A small motor runs inside the helium of a cooler's valve head. This cover closes the gas in and carries the connections. Heights are from its lower face, z = 0.

- Below: a 114.3 mm base with a spigot 87.9 mm across and 21 mm high. The spigot's O-ring seals in an 88 mm bore.
- Motor: 77 mm across its corners, top at z = 75, with a loop of leads above.
- Eight M6 bolts pass through at radius 50.8, 30° and 60° from the x axis in each quadrant. Their washers sit at z = 93.
- On the +x side: a size 8 O-ring port (3/4-16) at z = 33, a size 2 port (5/16-24) at z = 59, and a gas-tight receptacle at z = 81. The receptacle has a 7.8 mm tail, a 9 × 1.5 O-ring and M3 screws 16 mm apart in a square.
- 28 bar with 1.5 on yield.
- Mass: 1.3 kg at most.
- 400 a year.

At 1.3 kg, steel is out: this shape would weigh over 3 kg. In 6061-T6 it is about 1.1 kg, turned from bar and then milled and drilled.

The room is 88 mm wide and 86 mm deep, which leaves a 7 mm lid. Taken as a freely supported plate, the lid sees 1.24 × 2.8 × (44/7)² = 137 MPa at 28 bar, half the alloy's 276 MPa yield.

The 114.3 mm outside matches the base. Its 13 mm wall holds the 6.6 mm bolt holes, with 3.5 mm of metal between them and the gas.

O-ring ports need a flat face, so one flat is milled 55.5 mm from the axis, from z = 19 up, and all three connections share it. The receptacle's M3 threads are blind, 6.5 mm deep, so they open no leak path. The room's mouth has a 1 mm chamfer to lead the O-ring in.

The part in build123d (millimetres):

```python
"""Motor housing."""

from math import cos, radians, sin, tan
from build123d import *

HOUSING_Z = 411
TOP_Z = 504
SUPPLY_Z = 444
PLUG_Z = 470
SOCKET_Z = 492
EDGE = 0.5
LEAD_IN = 1
M3 = (3, 0.5)
PORT_THREAD, PLUG_THREAD = (19.05, 1.588), (7.94, 1.058)  # 3/4-16 and 5/16-24 O-ring ports
CLEAR = {3: 3.4, 4: 4.5, 6: 6.6}
PORT_SEAT, PLUG_SEAT = (20.6, 2.5, 15), (9.1, 1.9, 12)  # SAE J1926-1 sizes 8 and 2: mouth, depth and angle of the sealing cone
SOCKET_SEAT = (12, 1.15)
HEAD_D = 114.3
BOLT_PCD = 101.6
BOLT_PAIR = 30
FLAT_X = 55.5
FLAT_END_Z = 430
HOUSING_H = TOP_Z - HOUSING_Z
ROOM_D = 88
ROOM_H = 86
WIRE_HOLE = 8
SOCKET_HOLES = 16
SOCKET_SCREW_DEPTH = 6.5


def polar(r, angle):
    return r * cos(radians(angle)), r * sin(radians(angle))


def square_of(side):
    return [(x * side / 2, y * side / 2) for x, y in ((1, 1), (-1, 1), (-1, -1), (1, -1))]


BOLT_XY = [polar(BOLT_PCD / 2, 45 + 90 * k + side * BOLT_PAIR / 2) for k in range(4) for side in (-1, 1)]
SOCKET_YZ = square_of(SOCKET_HOLES)
UP = (Align.CENTER, Align.CENTER, Align.MIN)


def rod(d, z0, z1, mode=Mode.ADD):
    with Locations((0, 0, z0)):
        Cylinder(d / 2, z1 - z0, align=UP, mode=mode)


def bore(d, z0, z1):
    rod(d, z0, z1, Mode.SUBTRACT)


def holes(places, d, z0, z1):
    with Locations(*places):
        bore(d, z0, z1)


def core(thread):
    """The tap drill."""
    return round(thread[0] - thread[1], 1)


def blind_thread(thread, depth):
    bore(thread[0], -depth, 0)
    bore(core(thread), -depth - 2 * thread[1], 0)


def port_seat(mouth, depth, angle):
    """The cone that wedges the O-ring in, and its 45 degree run into the thread."""
    foot = mouth / 2 - depth * tan(radians(angle))
    with Locations((0, 0, -depth)):
        Cone(foot, mouth / 2, depth, align=UP, mode=Mode.SUBTRACT)
    with Locations((0, 0, -depth - LEAD_IN)):
        Cone(foot - LEAD_IN, foot, LEAD_IN, align=UP, mode=Mode.SUBTRACT)


def bevel(part, size, *rims):
    """Chamfers the round edges at (diameter, z) on the axis."""
    circles = part.edges().filter_by(GeomType.CIRCLE)
    chamfer([e for e in circles for d, z in rims if abs(2 * e.radius - d) + (e.arc_center - (0, 0, z)).length < 1e-3], size)


def on_flat(z, y=0):
    return Location((FLAT_X, y, z), (0, 90, 0))


with BuildPart() as p:
    rod(HEAD_D, 0, HOUSING_H)
    bore(ROOM_D, 0, ROOM_H)
    bevel(p, EDGE, (HEAD_D, 0), (HEAD_D, HOUSING_H))
    bevel(p, LEAD_IN, (ROOM_D, 0))
    with Locations((FLAT_X, 0, FLAT_END_Z - HOUSING_Z)):
        Box(HEAD_D, HEAD_D, HOUSING_H, align=(Align.MIN, Align.CENTER, Align.MIN), mode=Mode.SUBTRACT)
    holes(BOLT_XY, CLEAR[6], 0, HOUSING_H)
    for z, d, seat in (SUPPLY_Z, PORT_THREAD[0], PORT_SEAT), (PLUG_Z, PLUG_THREAD[0], PLUG_SEAT):
        with Locations(on_flat(z - HOUSING_Z)):
            bore(d, -FLAT_X, 0)
            port_seat(*seat)
    with Locations(on_flat(SOCKET_Z - HOUSING_Z)):
        bore(WIRE_HOLE, -FLAT_X, 0)
        bore(SOCKET_SEAT[0], -SOCKET_SEAT[1], 0)
    with Locations(*[on_flat(SOCKET_Z - HOUSING_Z + z, y) for y, z in SOCKET_YZ]):
        blind_thread(M3, SOCKET_SCREW_DEPTH)

result = p.part
```
